- One of a pair of upright plates that carry a swinging brush arm behind a welded aluminium frame.
- Datum: the rear face of the frame's lower rung, and the underside of the base plate. Sizes are (behind, above) in mm.
- The rung's rear face runs from 75 to 105 above. The base plate is 6 thick, and its edge lies 8 behind.
- 8 mm pins: front links at (172, −20), rear links at (137, 20), actuator at (30, 115). They pass through both plates and must line up.
- An M6 screw at (160, −55) holds a spacer between the plates.
- Loads on the pair: a 100 N head up to 0.6 m behind the frame, and 750 N from the actuator at its peak.
- Wet, outdoors. 60 plates a year.

All the interfaces lie in one plane, so this is a flat plate: 8 mm 6061-T6, laser-cut and welded to the frame.

The head's 60 N m try to tear the plate off. I therefore weld it at two heights. Its front edge lies on the full 30 mm of the rung, and a tongue hooks round the base plate's edge and runs forward underneath. With some 90 mm between the two, the couple is about 670 N, or 335 N a plate.

Each pin has a boss of 16 mm radius. The actuator's peak puts 375 N on one plate, and 375/(8 x 8) is only 6 MPa in the hole. A rounded triangular window takes out metal between the pins and the frame.

Welding would spoil the alignment of finished holes, so the three pivots are drilled and reamed to 8 mm through both plates afterwards. Cut at 8 mm by the laser, they would leave the reamer nothing to cut, so the plate has 6 mm pilot holes there, with 1 mm of metal to take out all round.

CAD program (OpenSCAD, mm):

```openscad
// Root plate, drawn flat: the sketch's x is the frame's y, to the rear, and its y is the frame's z, upward. The brief's datum lies at (40, 765).

$fn = 96;

CLEAR_M6 = 6.6;  // ISO 273 medium
TUBE_D = 40;
FRAME_Y = 20;  // middle of the frame's tubes
FRAME_FRONT = FRAME_Y - TUBE_D / 2;
FRAME_BACK = FRAME_Y + TUBE_D / 2;
BASE_Z = 765;
BASE_T = 6;
BASE_Y = [-125, 48];
RUNG_Z = [855, 1035, 1305];
// y and z
FRONT_ROOT = [212, 745];
REAR_ROOT = [177, 785];
ACTUATOR_ROOT = [70, 880];
NOSE = [200, 710];
ROOT_T = 8;
ROOT_BOSS = 16;
PILOT = 6;  // the pivots are drilled and reamed to 8 through both plates after welding
eps = 0.01;

// Plate and window are each bounded by a band drawn round circles [x, y, radius]
OUTLINE = [
    [FRAME_FRONT + 5, BASE_Z - 8, 5],
    concat(NOSE, 12),
    concat(FRONT_ROOT, ROOT_BOSS),
    concat(REAR_ROOT, ROOT_BOSS),
    concat(ACTUATOR_ROOT, ROOT_BOSS)
];
WINDOW = [[78, 775, 8], [148, 768, 8], [78, 836, 8]];

module discs(circles) {
    for (c = circles)
        translate([c[0], c[1]])
            circle(r = c[2]);
}

module outline() {
    hull() {
        discs(OUTLINE);
        // sharp corner at the front of the rung
        translate([FRAME_FRONT, RUNG_Z[0] - 1])
            square(1);
    }
}

module window() {
    hull()
        discs(WINDOW);
}

module plate() {
    linear_extrude(height = ROOT_T)
        difference() {
            outline();
            window();

            // lies on the lower rung
            translate([FRAME_BACK - 60, BASE_Z])
                square([60, 150]);

            // hooks round the base plate
            translate([BASE_Y[1] - 60, BASE_Z])
                square([60, 3 * BASE_T]);

            for (p = [FRONT_ROOT, REAR_ROOT, ACTUATOR_ROOT])
                translate(p)
                    circle(d = PILOT);

            translate(NOSE)
                circle(d = CLEAR_M6);
        }
}

plate();
```
